In a chromatography detector this arm carries a small quartz flow cell into the light path and joins it to its two tubes, tight at 10 bar with water, methanol or acetonitrile; 600 a year. In millimetres from the middle of the cell's 1.1 mm square channel (x right, y rearward, z up), the cell is 3.5 x 13.4 in plan with its underside at z = -2, on a 1 mm rubber gasket that must be squeezed to 0.8; 1.59 mm tubes come up to it at y = ±5.25, and a clamp seats at z = -1.2 with M3 screws at x = -5.5, y = ±4. The arm hangs from a face at y = -39 with M3 threads at x = -5.5 and 1.5, z = 3, slides in a 30 mm bore centred at z = -4, and must leave light free to enter from the rear and leave to the right.

Solvent and brazing both point to 316 steel, and the seat needs a milled face. The arm is a bar 14 mm wide and 49 mm long, with a 4 mm flange turned up at the front for its two screws.

Its top lies at z = -1.2, which is 0.65 mm below the channel, so light passes over it to the rear and right. A pocket 1.6 mm deep places the cell and gasket. At 3.6 x 13.6 mm it leaves 0.05 mm at each side and 0.1 at each end, and its corners are relieved because quartz has sharp ones.

The pocket's floor is at z = -2.8, exactly 0.8 under the cell, so the squeeze is machined in. Below it, 5 mm of steel holds the tubes in 1.65 mm holes. They are brazed in from below first, and the pocket is then cut through their ends. Tubes and seat end up in one flat face for the gasket.

CAD program (OpenSCAD, mm):

```openscad
// Cell arm.

$fn = 96;
eps = 0.01;

CLEAR = 3.4;  // M3
CHANNEL = 1.1;  // 13.3 microlitres
CELL_L = 11;
CELL_H = 4;
QUARTZ_T = 1.2;
PORT_W = 0.5;
CELL_W = CHANNEL + 2 * QUARTZ_T;
SQUEEZED = 0.8;
CELL_SEAT = -CELL_H / 2 - SQUEEZED;
PORT_Y = (CELL_L - PORT_W) / 2;
NEST = [CELL_W + 0.1, CELL_L + 2 * QUARTZ_T + 0.2];
ARM_TOP = CELL_SEAT + 1.6;
CELL_SPIGOT = -39;
ARM_BOTTOM = CELL_SEAT - 5;
ARM_FLANGE = [4, 6.5];  // thickness, top
PORT_D = 1.65;
ARM_SCREWS = [[-5.5, 3], [1.5, 3]];  // x, z
CLAMP_SCREWS = [[-5.5, -4], [-5.5, 4]];  // x, y

module block(xs, ys, zs) {
    translate([xs[0], ys[0], zs[0]])
        cube([xs[1] - xs[0], ys[1] - ys[0], zs[1] - zs[0]]);
}

// A through hole, down from the origin.
module bore(d, depth) {
    translate([0, 0, -depth - eps])
        cylinder(d = d, h = depth + 2 * eps);
}

// The pocket that places the quartz cell and its gasket, with relieved corners.
module cell_nest(z, depth) {
    translate([0, 0, z])
        linear_extrude(depth + eps) {
            square(NEST, center = true);
            for (x = [-1, 1], y = [-1, 1])
                translate([x * (NEST[0] - 0.6) / 2, y * (NEST[1] - 0.6) / 2])
                    circle(0.75);
        }
}

module arm() {
    difference() {
        union() {
            block([-9, 5], [CELL_SPIGOT, 10], [ARM_BOTTOM, ARM_TOP]);
            block([-9, 5], [CELL_SPIGOT, CELL_SPIGOT + ARM_FLANGE[0]], [ARM_BOTTOM, ARM_FLANGE[1]]);
        }
        cell_nest(CELL_SEAT, ARM_TOP - CELL_SEAT);
        for (y = [-PORT_Y, PORT_Y])
            translate([0, y, CELL_SEAT])
                bore(PORT_D, CELL_SEAT - ARM_BOTTOM);
        for (p = CLAMP_SCREWS)
            translate([p[0], p[1], ARM_TOP])
                bore(3, ARM_TOP - ARM_BOTTOM);
        for (p = ARM_SCREWS)
            translate([p[0], CELL_SPIGOT, p[1]])
                rotate([90, 0, 0])
                    bore(CLEAR, ARM_FLANGE[0]);
    }
}

arm();
```
